House vacuum, 0.6 bar below atmosphere, and compressed air at 6 bar enter a bench-top probe station at its rear edge. This part anchors both lines to the base, so that a tug on a house hose never reaches the hoses inside. House hoses plug on from behind and inner hoses lead upward, all on M5 barbs with 7 mm hexagons. The base has M3 threads 15 mm to each side of the part's middle and ends 8 mm behind them. The part also holds the wafer chuck's BNC jack, facing the rear, 31 mm left of the middle and 8 mm above the base. The jack has a 9.5 mm thread, 9 mm long, a nut 12.7 mm across flats and 2.4 mm thick, and a solder tail reaching 14 mm forward. Plugging in a cable pushes with about 30 N. Plan for 60 a year.

Two lines and one jack share a single milled piece of aluminium, held by two screws. Each line turns a corner inside it: a drilling from above meets one from behind, and no plugs are needed. The lines lie 12 mm apart, which leaves almost 4 mm between the corners of neighbouring barbs. The thinnest wall round a port is 3 mm, far more than 6 bar asks.

The body is 12 mm deep, too thick for a jack whose thread is only 9 mm long. So a web 3 mm thick runs out to the left, flush with the rear face. It leaves room in front for the nut and the solder tail. The web is 16 mm high with the jack at mid-height, and the nut's corners turn clear of the base by 0.7 mm.

A 30 N push bends the web most where its root fillet ends: 30 N x 8.5 mm / 24 mm³ = 11 MPa.

The model, in CadQuery:

```python
"""Inlet block. Takes the house lines, and on its web the chuck's BNC jack."""

import cadquery as cq

CLEAR = {2: 2.4, 2.5: 2.9, 3: 3.4, 4: 4.5, 5: 5.5, 6: 6.6}
COUNTERBORE = {2: 4.1, 3: 6.2, 4: 7.6, 5: 9.5, 6: 11}
MILL_R = 3.5  # inside corners left by a 6 mm cutter


def both(half):
    return -half, half


INLET_BLOCK = (38, 12, 16)
INLET_PORTS = both(6)
INLET_Z = 6
INLET_SCREWS = [(x, 0) for x in both(15)]
BNC_AT = (-31, 8)
BNC_WEB = (-41, 3)
BNC_THREAD = 9.5

(length, width, height), (web_end, web_t) = INLET_BLOCK, BNC_WEB

top = cq.Workplane("XY", origin=(0, 0, height))
back = cq.Workplane("ZX", origin=(0, width / 2, 0))  # sketched in z, x

body = (
    cq.Workplane("XY")
    .polyline([
        (-length / 2, -width / 2),
        (length / 2, -width / 2),
        (length / 2, width / 2),
        (web_end, width / 2),
        (web_end, width / 2 - web_t),
        (-length / 2, width / 2 - web_t),
    ])
    .close()
    .extrude(height)
    .edges("|Z")
    .edges(cq.selectors.NearestToPointSelector((-length / 2, width / 2 - web_t, height / 2)))
    .fillet(MILL_R)
)

body = (
    body.copyWorkplane(back)
    .pushPoints([(BNC_AT[1], BNC_AT[0])])
    .hole(BNC_THREAD + 0.1, web_t)
)
body = (
    body.copyWorkplane(top)
    .pushPoints([(x, 0) for x in INLET_PORTS])
    .cboreHole(4.2, 5, 5, height - INLET_Z + 1)
)
body = (
    body.copyWorkplane(back)
    .pushPoints([(INLET_Z, x) for x in INLET_PORTS])
    .cboreHole(4.2, 5, 5, width / 2 + 3)
)
body = (
    body.copyWorkplane(top)
    .pushPoints(INLET_SCREWS)
    .cboreHole(CLEAR[3], COUNTERBORE[3], 5.5)
)

result = body
```
